- Holds a small servo motor on a robot's elbow and lets it move to tighten its belt.
- Datum: the motor's axis, with y up.
- Motor: flange 60 mm square and 6 mm thick, pilot 50 mm across and 2.5 mm high, four 5.5 mm holes on a 70 mm circle at 45°. It is put in from behind the plate, with its shaft through it.
- The elbow's flat face has a window 70 mm wide and 68 mm high, through which the motor hangs.
- The belt runs almost straight up. It needs 3 mm of adjustment in all.
- A cover's walls stand 39 mm to either side and 51.7 mm below.
- Load: about 53 N of belt pull at rated torque, and the motor's 1.5 kg.
- 300 a year.

The motor's screws come from behind its flange, so the plate itself must hold the threads. At 6 mm it gives M5 a grip of 1.2 diameters, and an M5 × 12 screw through the 6 mm flange ends flush. S235 plate, laser-cut, with the threads drilled in a jig, is the plain answer.

A 50.3 mm hole locates the motor's pilot. The plate is 76 mm wide, so it bridges the 70 mm window. It is 96 mm high, which leaves room for screws above and below the window.

Four upright slots at (±22, ±40) take M5 screws into the elbow. Each lets the plate slide 1.5 mm either way, the 3 mm that the belt needs. The screws' play in the slots adds 0.25 mm, so slid right down, a plate 100 mm high would have its lower edge at 51.75 mm. That is 0.05 mm past the cover's wall, which is cast and can stand closer still. At 96 mm the edge stops at 49.75 mm, about 2 mm clear, and 3.75 mm of steel is left beyond each slot. Four screws hold the setting against 53 N with ease.

CAD program (FreeCAD, mm):

```python
"""J4 motor plate."""

import math
import FreeCAD as App
import Part
from FreeCAD import Vector

UP = Vector(0, 0, 1)
CLEARANCE = {3: 3.4, 4: 4.5, 5: 5.5, 6: 6.6, 8: 9, 10: 11, 12: 13.5}


def spaced(count, start=0):
    return [start + 360 * k / count for k in range(count)]


def polar(radius, angle):
    return radius * math.cos(math.radians(angle)), radius * math.sin(math.radians(angle))


J4_MOTOR_PILOT = 50
J4_MOTOR_M, J4_MOTOR_PCD, J4_MOTOR_ANGLES = 5, 70, spaced(4, 45)
J4_PLATE, J4_PLATE_T, J4_PLATE_SCREWS = (76, 96, 10), 6, (44, 80)  # slid right down, it stays 2 off the cover's wall


def grid(pitches):
    wide, high = pitches
    return [(u * wide / 2, v * high / 2) for u, v in ((-1, -1), (1, -1), (1, 1), (-1, 1))]


def slot(at, m):
    """A slot that lets a motor slide 3 to tighten its belt."""
    x, y = at
    r = CLEARANCE[m] / 2
    low, high = y - 1.5, y + 1.5
    sides = [
        Part.Arc(Vector(x + r, high, 0), Vector(x, high + r, 0), Vector(x - r, high, 0)),
        Part.LineSegment(Vector(x - r, high, 0), Vector(x - r, low, 0)),
        Part.Arc(Vector(x - r, low, 0), Vector(x, low - r, 0), Vector(x + r, low, 0)),
        Part.LineSegment(Vector(x + r, low, 0), Vector(x + r, high, 0)),
    ]
    return Part.Face(Part.Wire([side.toShape() for side in sides]))


wide, high, radius = J4_PLATE
thickness = J4_PLATE_T

piece = Part.makeBox(wide, high, thickness, Vector(-wide / 2, -high / 2, 0))
corners = [e for e in piece.Edges if abs(e.CenterOfMass.z - thickness / 2) < 1e-6]
piece = piece.makeFillet(radius, corners)

openings = [Part.makeCylinder(J4_MOTOR_PILOT / 2 + 0.15, thickness)]
openings += [slot(point, 5).extrude(UP * thickness) for point in grid(J4_PLATE_SCREWS)]

# motor screws
cuts = [
    Part.makeCylinder(J4_MOTOR_M / 2, thickness, Vector(*polar(J4_MOTOR_PCD / 2, angle), 0))
    for angle in J4_MOTOR_ANGLES
]

result = piece.cut(openings + cuts)
Part.show(result)
```
